This is the beam of a passive linear guide axis: 1599 mm long, 60 wide, 60 high. Heights are from the base, widths about the centre line.

- Rail: 15 wide, 1591 long, seat at 8, side reference toward +y; 27 M4 screws, pitch 60, centred lengthwise. Its 4.5 holes lie within 0.3.
- Moving parts: 37 wide up to 50, then a 26 neck out through the top.
- Cover strip: 37 wide, 0.1 thick, underside at 59.5, held by two magnetic tapes 3 x 1.5.
- Each end cap: M4 at ±23.5, heights 12 and 52; 3.95 pilots, 3 long, at ±23.5, height 5; a 27.2 tongue in the top opening. A 44 x 11 strip clamp reaches 2.5 inward.
- Side slots: 5 to 14, 3 deep; 37.3 to 48.5, 2.5 deep.

It carries 1800 N anywhere between supports 600 apart, sagging at most 0.4. Keep it under 5 kg. We need 3000 a year.

A constant section this long calls for an extrusion, here in 6063-T6, anodised after machining. The channel is 39 mm wide and the opening 28 mm, which leaves 1 mm a side round the moving parts.

Each side wall is a closed chamber with walls of 2.2 to 3 mm. Filling both would add about 1.3 kg to an estimated 4.7 kg. The M4 ports join the chambers by 1.8 mm slits, so they need no cores of their own. With an estimated second moment of 465,000 mm⁴, sag is 1800 × 600³ / (48 × 70,000 × 465,000) = 0.25 mm.

The rail's groove is milled, because an extruded one keeps the bar's bow. It is 15.3 mm wide with its datum flank at +7.5. Threads within 0.15 mm plus the rail's 0.3 mm stay inside the 0.5 mm of hole clearance. A 0.5 mm relief under the base keeps thread burrs off the mounting face.

The strip's edges lie sheltered in a recess 0.5 mm deep.

CAD program (FreeCAD, mm):

```python
"""Profile."""

import math

import FreeCAD as App
import Part
from FreeCAD import Vector

STROKE = 1500
TRAVEL = STROKE + 1  # from buffer to buffer: the stroke and 1 for tolerances
END_ROOM = 49  # slide centre to profile end, at either stop
LENGTH = TRAVEL + 2 * END_ROOM
WIDTH = 60
HEIGHT = 60
LEAD_IN = 0.4
SHOULDER_R = 4
BASE_Y = 29.5
CLAMP_GROOVE = (5, 14, 27)  # from z, to z, y of its back
SENSOR_GROOVE = (37.3, 48.5, 27.5)  # sensor brackets hook under its upper flank
OPENING_Y = 14
CHANNEL_Y = 19.5
FLOOR_Z = 4
LIP_Z = 56
INNER_WALL, OUTER_WALL, GROOVE_WALL = 2.3, 3, 2.2  # round the chamber in each side
SEAT_Z = 8
PAD_Y, GROOVE_DEPTH, GROOVE_PLAY = 10, 3, 0.3  # the rail lies in a milled groove, against its +y flank and so far off the other
RELIEF_Y, RELIEF_H = 4, 0.5  # keeps the ends of the rail's threads off the mounting face
PORT_Y, PORT_Z = 23.5, (12, 52)  # screw ports, at the core size of M4
PORT_D, PORT_SLIT, PORT_THREAD = 3.3, 1.8, 15
PILOT_D = 4
PILOT_L = 3
PILOT_Z = 5
STRIP_W, STRIP_PLAY = 37, 0.3
RECESS_Y, STRIP_Z = STRIP_W / 2 + STRIP_PLAY, HEIGHT - 0.5  # the recess that guides the strip and shields its edges
TAPE_W, TAPE_H, TAPE_PLAY = 3, 1.5, 0.2  # flush with the floor of the recess, with play at its sides
TAPE_Y = RECESS_Y - TAPE_PLAY - TAPE_W / 2
RAIL_W = 15
RAIL_PITCH = 60
RAIL_SCREWS = 27
RAIL_HOLES = [LENGTH / 2 + (k - (RAIL_SCREWS - 1) / 2) * RAIL_PITCH for k in range(RAIL_SCREWS)]
DATUM_Y, FREE_Y = RAIL_W / 2, RAIL_W / 2 + GROOVE_PLAY  # the flanks of the rail's groove, at +y and at -y
CLAMP_L = 44
CLAMP_W = 11
CLAMP_R = 3
CLAMP_X = -3
CLAMP_PLAY = 0.4
SIDES = (1, -1)
PORTS = [(s * PORT_Y, z) for s in SIDES for z in PORT_Z]
PILOTS = [(s * PORT_Y, PILOT_Z) for s in SIDES]


def rounded_polygon(corners):
    """A face through corners (u, v, radius)."""
    points = [Vector(u, v, 0) for u, v, _ in corners]
    ends, arcs = [], []
    for i, p in enumerate(points):
        radius = corners[i][2]
        if not radius:
            ends.append((p, p))
            arcs.append(None)
            continue
        back = (points[i - 1] - p).normalize()
        ahead = (points[(i + 1) % len(points)] - p).normalize()
        half_angle = back.getAngle(ahead) / 2
        reach = radius / math.tan(half_angle)
        start, end = p + back * reach, p + ahead * reach
        middle = p + (back + ahead).normalize() * (radius / math.sin(half_angle) - radius)
        ends.append((start, end))
        arcs.append(Part.Arc(start, middle, end).toShape())
    edges = []
    for i, arc in enumerate(arcs):
        edges.append(Part.LineSegment(ends[i - 1][1], ends[i][0]).toShape())
        if arc:
            edges.append(arc)
    return Part.Face(Part.Wire(edges))


def mirrored(corners, left=None):
    """The corners of a right half, followed by those of the left, which is the same unless it is given."""
    return corners + [(-u, v, r) for u, v, r in reversed(left or corners)]


def across(x, way=1):
    """The placement across the axis at x, seen as (y, z); its normal points along way."""
    return App.Placement(Vector(x, 0, 0), App.Rotation(Vector(0, way, 0), Vector(0, 0, 1), Vector(way, 0, 0)))


def blind_hole(d, depth, drill, drill_depth, lead_in=LEAD_IN):
    """The room of a tapped or reamed hole, from z = 0 down: lead-in, full size, drilled end with its 140 degree point."""
    mouth = [(d / 2 + lead_in, 0), (d / 2, -lead_in)] if lead_in else [(d / 2, 0)]
    step = [(d / 2, -depth), (drill / 2, -depth)] if drill < d else []
    tip = (0, -drill_depth - drill / 2 * math.tan(math.radians(20)))
    outline = [(0, 0), *mouth, *step, (drill / 2, -drill_depth), tip, (0, 0)]
    face = Part.Face(Part.makePolygon([Vector(r, 0, z) for r, z in outline]))
    return face.revolve(Vector(0, 0, 0), Vector(0, 0, 1), 360)


def clamp_room():
    """The plan of the room round a strip clamp, in the cap and in the rims of the profile."""
    u, v, r = CLAMP_W / 2 + CLAMP_PLAY, CLAMP_L / 2 + CLAMP_PLAY, CLAMP_R + CLAMP_PLAY
    return rounded_polygon([(CLAMP_X - u, -v, r), (CLAMP_X + u, -v, r), (CLAMP_X + u, v, r), (CLAMP_X - u, v, r)])


def profile_section(stock=0.0):
    """The extrusion, with so much stock in the rail's groove, whose lead-in stays as extruded."""
    side = WIDTH / 2
    c0, c1, c_back = CLAMP_GROOVE
    s0, s1, s_back = SENSOR_GROOVE
    t0, t_floor = 2 * TAPE_Y - RECESS_Y, STRIP_Z - TAPE_H
    rim, r = SEAT_Z + GROOVE_DEPTH, min(stock, 0.4)
    half = [
        (RELIEF_Y, RELIEF_H, 0.5), (RELIEF_Y + 2 * RELIEF_H, 0, 0.5), (BASE_Y, 0, 1), (BASE_Y, c0, 0.5), (c_back, c0 + 1.5, 0.6), (c_back, c1 - 2, 0.8), (side, c1, 0.8),
        (side, s0, 0.5), (s_back, s0, 0.6), (s_back, s1 + 0.9, 0.6), (side, s1, 0.5), (side, HEIGHT, SHOULDER_R),
        (RECESS_Y, HEIGHT, 0.4), (RECESS_Y, t_floor, 0.4), (t0, t_floor, 0.4), (t0, STRIP_Z, 0.4), (OPENING_Y, STRIP_Z, 0.8),
        (OPENING_Y, LIP_Z, 0.8), (CHANNEL_Y, LIP_Z, 2), (CHANNEL_Y, FLOOR_Z, 3), (PAD_Y + 2, FLOOR_Z, 2), (PAD_Y, rim, 0.5)]
    datum, free = ([(flank + 0.5, rim, 0), (flank - stock, rim - 0.5 - stock, r), (flank - stock, SEAT_Z + stock, r)] for flank in (DATUM_Y, FREE_Y))
    outline = rounded_polygon(mirrored(half + datum, half + free))
    y0, y1, y2 = CHANNEL_Y + INNER_WALL, s_back - GROOVE_WALL, side - OUTER_WALL
    z0, z1 = PORT_Z[0] + 3, PORT_Z[1] - 3
    chamber = rounded_polygon([(y0, z0, 0.6), (y1, z0, 0.6), (y2, z0 + 1.5, 1), (y2, s0 - 2.5, 1), (y1, s0 - 1, 1), (y1, z1, 0.6), (y0, z1, 0.6)])
    slit = Part.makePlane(PORT_SLIT, PORT_Z[1] - PORT_Z[0], Vector(PORT_Y - PORT_SLIT / 2, PORT_Z[0], 0))
    ports = [Part.Face(Part.Wire(Part.makeCircle(PORT_D / 2, Vector(PORT_Y, z, 0)))) for z in PORT_Z]
    room = [chamber, slit] + ports
    room += [face.mirror(Vector(0, 0, 0), Vector(1, 0, 0)) for face in room]
    return outline.cut(room).Faces[0]


section, room = profile_section(), clamp_room()
pilot = blind_hole(PILOT_D, PILOT_L + 2, PILOT_D, PILOT_L + 2)
profile = section.transformed(across(0).toMatrix()).extrude(Vector(LENGTH, 0, 0))

cuts = []
for x in RAIL_HOLES:  # M4 for the rail
    cuts.append(Part.makeCylinder(2, SEAT_Z - LEAD_IN, Vector(x, 0, 0)))
    cuts.append(Part.makeCone(2, 2 + LEAD_IN, LEAD_IN, Vector(x, 0, SEAT_Z - LEAD_IN)))
for x, way in ((0, -1), (LENGTH, 1)):
    for y, z in PORTS:
        cuts.append(Part.makeCylinder(2, PORT_THREAD, Vector(x, y, z), Vector(-way, 0, 0)))  # M4 for the caps
    for y, z in PILOTS:
        cuts.append(pilot.translated(Vector(y, z, 0)).transformed(across(x, way).toMatrix()))
    end = App.Placement(Vector(x, 0, STRIP_Z), App.Rotation(Vector(0, 0, 1), 90 + 90 * way))
    cuts.append(room.extrude(Vector(0, 0, HEIGHT - STRIP_Z)).transformed(end.toMatrix()))

result = profile.cut(cuts).removeSplitter()
Part.show(result)
```
